Tyre for a small indoor robot that turns by scrubbing its wheels sideways. Datum: the wheel's middle plane.

- Rim: a bed 49.6 mm across between two lips 53 mm across. The lips' inner faces are 11 mm from the middle plane, their outer faces 12.5 mm.
- The axle stands 32.5 mm above the floor.
- On the inner side, the frame is 16 mm from the middle plane, and screw heads reach 14.35 mm, up to 25 mm from the axis.
- Each tyre carries 4 N, with 4 N sideways in a turn, and must pass 0.39 N m from the rim without glue.
- It must go on either way round and be replaceable.
- 8,000 a year.

Grip on smooth floors, and a bead that stretches over a 53 mm lip, call for natural rubber. It is pressed and cured in a mould and then stripped off its core.

The beads are moulded to 48.4 mm, 0.6 mm a side under the rim's bed, and the sides are equally tight on the lips. This stretch of 2.5% is all that drives the tyre. I estimate 0.57 N m against the 0.39 needed, to be tested. To pass the lip, the bead stretches by 53/48.4, or 10%.

The tyre is 65 mm across and 26 mm wide, which leaves 3 mm to the frame. It is a hollow shell with tread and sidewalls 2.4 mm thick; no liner is needed for 4 N.

Three ring grooves, 1 mm deep, run round the tread, with 29 slanted U grooves on each side. The two sides are half a pitch apart, and the section is symmetrical, so it fits either way round.

CAD program (CadQuery, mm):

```python
"""Tyre."""

import math

import cadquery as cq

END_PLAY = 0.1
TYRE_R, TYRE_W, TREAD_EDGE, SHOULDER_R = 32.5, 26, (32, 10.5), 30.2
TREAD_T, SIDEWALL_T = 2.4, 2.4
PITCHES, GROOVE_W, GROOVE_FLOOR, RIB_W, NOTCH_L = 29, 0.8, 31.5, 3.3, 2.1
U_SPAN, U_W, TONGUE_W, TONGUE_L, U_SLANT, U_FLOOR, SIPES = (4.6, 9.8), 5.3, 2.1, 3.6, 0.25, 31.3, 3
RIM_R = 26.5
RIM_W = 25
LIP_T = 1.5
SEAT_R = 24.8
BEAD_STRETCH, BEAD_CHAMFER = 0.6, 0.5  # the beads are smaller than the rim's bed and lips, and drive the tyre by their grip

wall, bead, seat, lip = TYRE_W / 2, RIM_W / 2 - LIP_T, SEAT_R - BEAD_STRETCH, RIM_R - BEAD_STRETCH
shoulder = cq.Vector(SHOULDER_R, 0, wall) - cq.Vector(TREAD_EDGE[0], 0, TREAD_EDGE[1])

pattern = cq.Workplane("XY")  # the grooves of one pitch
for side in (1, -1):
    turn = side * 90 / PITCHES
    (low, high), tongue = U_SPAN, U_SPAN[1] - TONGUE_L
    corners = [(-U_W, low), (U_W, low), (U_W, high), (TONGUE_W, high), (TONGUE_W, tongue), (-TONGUE_W, tongue), (-TONGUE_W, high), (-U_W, high)]
    pattern = pattern.union(
        cq.Workplane("YZ", origin=(U_FLOOR, 0, 0))
        .transformed(rotate=(0, 0, turn))
        .polyline([(u / 2 + U_SLANT * (z - tongue), side * z) for u, z in corners])
        .close()
        .extrude(TREAD_T)
    )
    pattern = pattern.union(
        cq.Workplane("YZ", origin=(GROOVE_FLOOR + END_PLAY, 0, 0))
        .transformed(rotate=(0, 0, turn - 150 / PITCHES))
        .center(0, side * (RIB_W - NOTCH_L / 2))
        .rect(GROOVE_W, NOTCH_L)
        .extrude(TREAD_T)
    )
    middle = (TREAD_EDGE[0] + shoulder.x / 2 - END_PLAY, 0, side * (TREAD_EDGE[1] + shoulder.z / 2))
    for k in range(SIPES):
        pattern = pattern.union(
            cq.Workplane(cq.Plane(origin=middle, xDir=(0, 1, 0), normal=(shoulder.z, 0, -side * shoulder.x)))
            .transformed(rotate=(0, 0, turn + 360 * (k - 1) / SIPES / PITCHES + side * 15))
            .rect(GROOVE_W, shoulder.Length + 1)
            .extrude(TREAD_T)
        )
pitch = pattern.val()

inner = TYRE_R - TREAD_T
bulge = TREAD_T - math.sqrt(TREAD_T**2 - (shoulder.Length / 2) ** 2)
round_r = TREAD_EDGE[0] + shoulder.x / 2 + bulge * shoulder.z / shoulder.Length
round_z = TREAD_EDGE[1] + shoulder.z / 2 - bulge * shoulder.x / shoulder.Length
sidewall = [
    (SHOULDER_R, wall),
    (RIM_R + 1, wall),
    (lip, RIM_W / 2 - BEAD_STRETCH / 2),
    (lip, bead + END_PLAY),
    (seat + BEAD_CHAMFER, bead + END_PLAY * BEAD_CHAMFER / (lip - seat)),
    (seat, bead - BEAD_CHAMFER),
    (seat, bead - SIDEWALL_T + BEAD_CHAMFER),
    (seat + BEAD_CHAMFER, bead - SIDEWALL_T),
    (RIM_R, bead - SIDEWALL_T),
    (RIM_R + 1.5, wall - SIDEWALL_T),
    (inner - 1, wall - SIDEWALL_T),
    (inner, bead - SIDEWALL_T),
]
tyre = (
    cq.Workplane("XZ")
    .moveTo(TREAD_EDGE[0], -TREAD_EDGE[1])
    .threePointArc((TYRE_R, 0), TREAD_EDGE)
    .threePointArc((round_r, round_z), sidewall[0])
    .polyline(sidewall[1:] + [(r, -z) for r, z in reversed(sidewall)], includeCurrent=True)
    .threePointArc((round_r, -round_z), (TREAD_EDGE[0], -TREAD_EDGE[1]))
    .close()
    .revolve(360, (0, 0, 0), (0, 1, 0))
)
grooves = (
    cq.Workplane("XZ")
    .pushPoints([(GROOVE_FLOOR + TREAD_T / 2, k * RIB_W) for k in (-1, 0, 1)])
    .rect(TREAD_T, GROOVE_W)
    .revolve(360, (0, 0, 0), (0, 1, 0))
)
tread = cq.Workplane("XY").polarArray(0, 180 / PITCHES, 360, PITCHES).eachpoint(lambda loc: pitch.moved(loc))

result = tyre.cut(grooves).cut(tread)
```
